- Four small sensors inside a robot's ABS shell look for stairs. Each needs a mount that sets its beam 22 degrees below level.
- Sensor: 6 g, 16 mm wide, held from the side by two M3 × 20 screws, 11 mm apart on a line parallel to the beam, so that this line too dips by 22 degrees.
- Front pair: the midpoint between the screws lies 8.5 mm above the shell's floor.
- Rear pair: that midpoint lies 12 mm inside the tail wall, whose lean of one degree may add to the dip.
- Left and right sensors are mounted from opposite sides.
- One degree of error moves a front beam's spot on the floor by about 25 mm.
- The shell's outside must show no screws.
- 1,600 a year.

One block can serve all four places if its own sides give the two distances. It is 17 mm high, so its middle lies 8.5 mm above the floor in front. It is 24 mm long, so its middle lies 12 mm from the tail wall behind.

The angle is in the holes, not in the shape. Both lie 5.5 mm from the middle, on a line turned by 22 degrees. A drill jig sets this once, and the block itself stays a plain sawn piece. The holes go right through, so the block turned over makes the opposite hand.

It is ABS like the shell, so the same adhesive bonds both and no screw shows outside. The screws pass 16 mm of sensor and enter by 4 mm. The 4 mm holes take brass inserts, because a thread that short would strip in plastic. The 12 mm thickness holds an insert from either face.

The model, in FreeCAD:

```python
"""Sensor boss. Bonded inside the shell, in a jig; its two brass inserts set a drop sensor's dip.

Drawn about its middle and lying on its side: in the robot y points up, and x the way the sensor looks."""

import FreeCAD as App
import Part
from FreeCAD import Vector

SIDES = (-1, 1)  # the two ways along the beam
DROP_HOLES = [(3.5, s * 5.5) for s in SIDES]
DROP_DIP = 22
BOSS_W = 17
BOSS_H = 12
SENSOR_BOSS_L = 24
DIP = App.Rotation(Vector(0, 0, 1), -DROP_DIP)
SENSOR_BOSS_HOLES = [DIP.multVec(Vector(along, 0, 0)) for _, along in DROP_HOLES]

boss = Part.makeBox(SENSOR_BOSS_L, BOSS_W, BOSS_H, Vector(-SENSOR_BOSS_L / 2, -BOSS_W / 2, -BOSS_H / 2))
for hole in SENSOR_BOSS_HOLES:
    boss = boss.cut(Part.makeCylinder(4 / 2, BOSS_H + 2, hole - Vector(0, 0, BOSS_H / 2 + 1)))

result = boss
Part.show(result)
```
